This part joins a robot's tool flange to the gripper below. The datum is the flange's centre, x along the gripper.

The flange is a steel disc, 250 across, with six M12 threads on a 200 circle, the first at 30 degrees from x, and a 12 mm dowel at x 100. A 125 mm recess in its middle holds screw heads and the gearbox's oil drain; the drain must stay reachable with the gripper on.

The gripper hangs from two rails, each 40 wide, parallel to x at y ±190. Each has M10 threads in its top at x ±50 and ±140. A cable tie mount with an M6 stud goes on the upper side at x 120, y −125.

The load is 180 kg in all, with up to 1,650 N m of turning torque, and every gram counts against the payload. Volume: 400 a year.

Rails and flange both offer flat faces, so a flat plate does the job. I cut it from 20 mm 6061-T6 by plasma, drill and ream it in a jig and leave it bare. Steel of the same size would weigh nearly three times as much and take that from the payload.

It measures 340 by 420, so its short edges end flush with the rails' outer sides and the outermost M10 holes have 24.5 mm of metal beyond them along x.

Stress hardly matters. Each rail carries 883 N about 65 mm outside the disc, 57 N m over a section of 340 × 20, or 2.5 MPa. The thickness is there for stiffness and to give the dowel a long reamed hole.

A 130 mm hole in the middle clears the flange's recess, so the oil drain can be reached from below, and it saves weight where the plate does little.

The model, in CadQuery:

```python
"""Adapter plate. The origin is in the middle of its underside, 20 mm below the flange's face; z points up to the flange."""

import cadquery as cq

PITCH = {3: 0.5, 4: 0.7, 5: 0.8, 6: 1, 8: 1.25, 10: 1.5, 12: 1.75, 16: 2, 20: 2.5, 24: 3}
TAP_DRILL = {3: 2.5, 4: 3.3, 5: 4.2, 6: 5, 8: 6.8, 10: 8.5, 12: 10.2, 16: 14, 20: 17.5, 24: 21}
CLEAR = {3: 3.4, 4: 4.5, 5: 5.5, 6: 6.6, 8: 9, 10: 11, 12: 13.5, 16: 17.5, 20: 22, 24: 30}
DISC_CIRCLE = 200
DISC_BOLTS = 6
ADAPTER = (340, 420, 20)
SPAR_Y = 190


def tapped(at, size, thread):
    """The cutter for a tapped hole that goes down from a point."""
    r, deep = TAP_DRILL[size] / 2, thread + 3 * PITCH[size]
    return (
        cq.Workplane("XZ", origin=at)
        .polyline([(0, -deep - 0.6 * r), (r, -deep), (r, -thread), (size / 2, -thread), (size / 2, 0.5), (0, 0.5)])
        .close()
        .revolve(360, (0, 0), (0, 1))
    )


TOOL_DOWEL = (DISC_CIRCLE / 2, 0)
ADAPTER_SCREWS = (-140, -50, 50, 140)
ADAPTER_MOUNT = (120, -125)

result = (
    cq.Workplane("XY")
    .box(*ADAPTER, centered=(True, True, False))
    .edges("|Z")
    .fillet(15)
    .faces(">Z")
    .workplane(origin=(0, 0, 0))
    .hole(130)
    .polarArray(DISC_CIRCLE / 2, 30, 360, DISC_BOLTS)
    .hole(CLEAR[12])
    .pushPoints([TOOL_DOWEL])
    .hole(12)
    .pushPoints([(x, s * SPAR_Y) for x in ADAPTER_SCREWS for s in (1, -1)])
    .hole(CLEAR[10])
    .cut(tapped((*ADAPTER_MOUNT, ADAPTER[2]), 6, 10))
)
```
